Along each side of a feed wagon's belt floor a rubber skirt, 1079 mm long, 38 mm high and 5 mm thick, rests with its lower edge on the belt and keeps feed in. This part holds the skirt against a sheet carrier behind it, whose lower edge is 13 mm above the belt. The carrier has holes for 4.8 mm tapping screws 25 mm above the belt, at the skirt's middle and at 250 and 500 mm to either side. Wet, acid feed slides past, and the skirt's lower edge must stay free to bend. Skirts wear and are changed on site. The yearly need is 60.

Screws alone would pull through rubber and let it gape between them, so a continuous strip spreads their grip. It touches the feed, which rules out paint; it is laser cut from 1.9 mm stainless 304 and passivated. It stays flat, with no bends.

The length matches the skirt's 1079 mm, so no rubber end is left loose. The strip is 20 mm high and centred on the screws. It therefore ends 15 mm above the belt, 2 mm higher than the carrier, and 13 mm of rubber stays free to flex both ways. Five 5.5 mm holes give the 4.8 mm screws some play, which helps when a new skirt is fitted inside the hopper. The corners are rounded to 2 mm, since hands and feed pass them.

CAD program (build123d, mm):

```python
"""Side clamp strip."""

from build123d import *

SKIN = 1.9
CLEAR = {3: 3.2, 5: 5.5, 6: 6.6, 8: 9, 10: 11, 12: 13, 16: 16.5, 22: 22.5, 40: 40.5}
END_WALL_X = -165
STRIP_W = 20
SKIRT_FROM, SKIRT_TO = -1245, END_WALL_X - 1
SKIRT_L = SKIRT_TO - SKIRT_FROM
SIDE_SKIRT_SCREWS = (-500, -250, 0, 250, 500)


def level(z):
    """Sketch plane (x, y) at z, facing +Z."""
    return Plane.XY.offset(z)


def pad(plane, outline, length, radius=0, mode=Mode.ADD):
    """Extrudes a polygon, its corners rounded by radius."""
    with BuildSketch() as shape:
        Polygon(*outline, align=None)
        if radius:
            fillet(shape.vertices(), radius)
    extrude(plane * shape.sketch, length, dir=plane.z_dir, mode=mode)


def rounds(plane, centres, diameter, length, mode=Mode.ADD):
    """Cylinders that stand on the plane."""
    with BuildSketch() as circles:
        with Locations(*centres):
            Circle(diameter / 2)
    extrude(plane * circles.sketch, length, dir=plane.z_dir, mode=mode)


def holes(plane, centres, diameter, reach=10):
    """Holes through what lies within reach of the plane."""
    rounds(plane.offset(-reach), centres, diameter, 2 * reach, Mode.SUBTRACT)


length = SKIRT_L
low = -STRIP_W / 2
high = STRIP_W / 2
gauge = SKIN
screws = SIDE_SKIRT_SCREWS

with BuildPart() as part:
    pad(level(0), [(-length / 2, low), (length / 2, low), (length / 2, high), (-length / 2, high)], gauge, 2)
    holes(level(0), [(x, 0) for x in screws], CLEAR[5])

result = part.part
```
